- Connects a swinging arm to a hobby servo's output.
- Servo side: a 24-tooth spline, 5.8 mm over the teeth and 5.25 mm at the root, standing 3.7 mm clear of its collar. An M3 thread, 6 mm deep, runs down its centre. The M3 x 8 screw has a 5.5 mm head.
- Arm side: a 12.7 mm bore in a 6 mm plate, and four 6-32 screws on a 19.56 mm circle that reach 3.5 mm past the plate.
- No play is allowed, since the arm's position steers the robot's balance.
- Torque: 0.08 N m in use, 0.67 N m at stall.
- Runs indoors; two a year.

A round part with a splined socket is turned from 6061-T6 bar, and the teeth are then broached. The socket is 0.03 mm smaller than the spline, and the centre screw draws it on, which removes the play. It is 3.2 mm deep, so the hub stops 0.5 mm short of the servo's collar. A groove at its end lets the broach's chips break off, and a lead-in starts the teeth.

The flange is 25.4 mm across and 3.5 mm thick, exactly the reach of the arm's screws. It has eight tapped holes, of which the arm uses four. A 12.6 mm pilot rises 3 mm into the arm's bore and centres it.

The M3 screw bears on 3.3 mm of metal and has 4.7 mm of thread in the spline.

The part in CadQuery (millimetres):

```python
"""Arm hub."""

from math import cos, radians, sin
import cadquery as cq

HUB_R = 19.56 / 2  # eight tapped holes round the pilot
UNC = 3.5
M3_HOLE = 3.4
LEAD_IN = 0.3
SPLINE_TEETH = 24
SPLINE_D = 5.8
SPLINE_ROOT = 5.25
SOCKET_DEPTH, SOCKET_FLOOR = 3.2, 6.5
SOCKET_GRIP = 0.03  # the socket is this much smaller than the spline, and the centre screw draws it on
SOCKET_MOUTH, RELIEF_D, RELIEF_W = 6.3, 6.4, 0.8  # its lead-in, and the groove in which the broach's chips break off
FLANGE_D = 25.4
PILOT_D = 12.6
ARM_HUB_T = 3.5


def hub_holes(count=8, start=0):
    return [(HUB_R * cos(radians(start + k * 360 / count)), HUB_R * sin(radians(start + k * 360 / count))) for k in range(count)]


def spline_outline(grip=0.0):
    step = 180 / SPLINE_TEETH
    radii = [(SPLINE_D - grip) / 2, (SPLINE_ROOT - grip) / 2] * SPLINE_TEETH
    return [(r * cos(radians(k * step)), r * sin(radians(k * step))) for k, r in enumerate(radii)]


def spline_socket():
    """The room for a servo's spline in a hub: lead-in, teeth, and a relief groove that keeps the floor clean."""
    teeth = cq.Workplane("XY").polyline(spline_outline(SOCKET_GRIP)).close().extrude(SOCKET_DEPTH)
    mouth = (
        cq.Workplane("XZ")
        .polyline([(0, 0), (SOCKET_MOUTH / 2, 0), (SOCKET_MOUTH / 2 - 1, 1), (0, 1)])
        .close()
        .revolve(360, (0, 0, 0), (0, 1, 0))
    )
    relief = cq.Workplane("XY").workplane(offset=SOCKET_DEPTH - RELIEF_W).circle(RELIEF_D / 2).extrude(RELIEF_W)
    return teeth.union(mouth).union(relief)


def arm_hub_profile():
    rim, pilot = FLANGE_D / 2, PILOT_D / 2
    return [(rim - LEAD_IN, 0), (rim, LEAD_IN), (rim, ARM_HUB_T - LEAD_IN), (rim - LEAD_IN, ARM_HUB_T), (pilot, ARM_HUB_T), (pilot, SOCKET_FLOOR - LEAD_IN), (pilot - LEAD_IN, SOCKET_FLOOR)]


holes = cq.Workplane("XY").pushPoints(hub_holes()).circle(UNC / 2).extrude(ARM_HUB_T)

result = (
    cq.Workplane("XZ")
    .polyline([(M3_HOLE / 2, 0), *arm_hub_profile(), (M3_HOLE / 2, SOCKET_FLOOR)])
    .close()
    .revolve(360, (0, 0, 0), (0, 1, 0))
    .cut(spline_socket())
    .cut(holes)
)
```
